Hold a 22 kg starter battery down in its drawer on an outdoor vehicle.

Measured from the middle of the drawer's floor, the battery is up to 300 mm wide and 135 mm high. The floor is 5 mm steel and ends 188 mm to each side. It has an M6 thread 172 mm out on each side, level with the battery's middle. A foam strip, 6 mm thick and 30 wide, lies between this part and the battery's top and should be squeezed by about a third. On one side a cable plug stands out from the battery, starting 45 mm ahead of the middle; leave it free. A bar of the frame crosses over the battery's middle, 144 mm above the floor, and the drawer slides in under it.

Jolts reach 3 g, or 650 N upward. The battery is changed every few years with an ordinary key. Damp and some acid mist are to be expected. One goes in each vehicle, 30 a year.

One bent strip over the battery does the job with two screws. It is mild steel, 30 mm wide and 3 mm thick, laser-cut, bent four times and zinc plated.

The inside is 300.8 mm wide, so the largest battery has 0.4 mm at each side. It is 139 mm high, which presses the 6 mm foam to 4 mm over a 135 mm case. The foam then holds the battery down without metal on its top; only the legs can touch its sides.

The frame's bar backs the top in a jolt, so the feet decide the thickness. Each takes up to 325 N at about 20 mm from the upright leg, which bends a 30 × 3 section to 144 MPa. A 2 mm strip would reach about 335 MPa and yield. The feet end flush with the floor at 188 mm. Their 6.6 mm holes at 172 leave over 13 mm between screw head and leg for the key. At 30 mm wide, the strip passes well clear of the plug. Its top, at 142 mm, passes 2 mm under the frame's bar, and it needs that bar in a jolt. 650 N spread over the 300 mm top gives 24 N m; even shared equally between middle and corners, that bends the strip to 270 MPa, and mild steel yields at 235. The bar stops the top after 2 mm and takes part of the load, so the strap must not be used without it.

The model, in OpenSCAD:

```openscad
// Battery strap.

$fn = 96;

SIDES = [-1, 1];
SHEET_T = 3;
PAD_GAP = 4;
STRAP_W = 30;
STARTER_SIZE = [200, 300, 135];
STARTER_PLAY = 0.4;
STARTER_STRAP_Y = 172;
TRAY_HALF = STARTER_STRAP_Y + 16;

half = STARTER_SIZE[1] / 2 + STARTER_PLAY;
height = STARTER_SIZE[2] + PAD_GAP;
reach = TRAY_HALF;
t = SHEET_T;
hole_y = STARTER_STRAP_Y;
hole_d = 6.6;
eps = 0.5;

// The area under one skin of the strap, running on past the ends of the feet.
module under_skin(half, height, foot, top_r, foot_r) {
    margin = 20;
    offset(r = -foot_r) offset(delta = foot_r)
        offset(r = top_r) offset(delta = -top_r)
            union() {
                translate([-reach - margin, -margin])
                    square([2 * (reach + margin), margin + foot]);
                translate([-half, -margin])
                    square([2 * half, margin + height]);
            }
}

// The section of sheet t thick, with inside radius t at each bend.
module bent_section() {
    intersection() {
        difference() {
            under_skin(half + t, height + t, t, 2 * t, t);
            under_skin(half, height, 0, t, 2 * t);
        }
        translate([-reach, -1])
            square([2 * reach, height + t + 2]);
    }
}

difference() {
    rotate([90, 0, 90])
        linear_extrude(height = STRAP_W, center = true)
            bent_section();
    for (s = SIDES)
        translate([0, s * hole_y, -eps])
            cylinder(d = hole_d, h = t + 1 + eps);
}
```
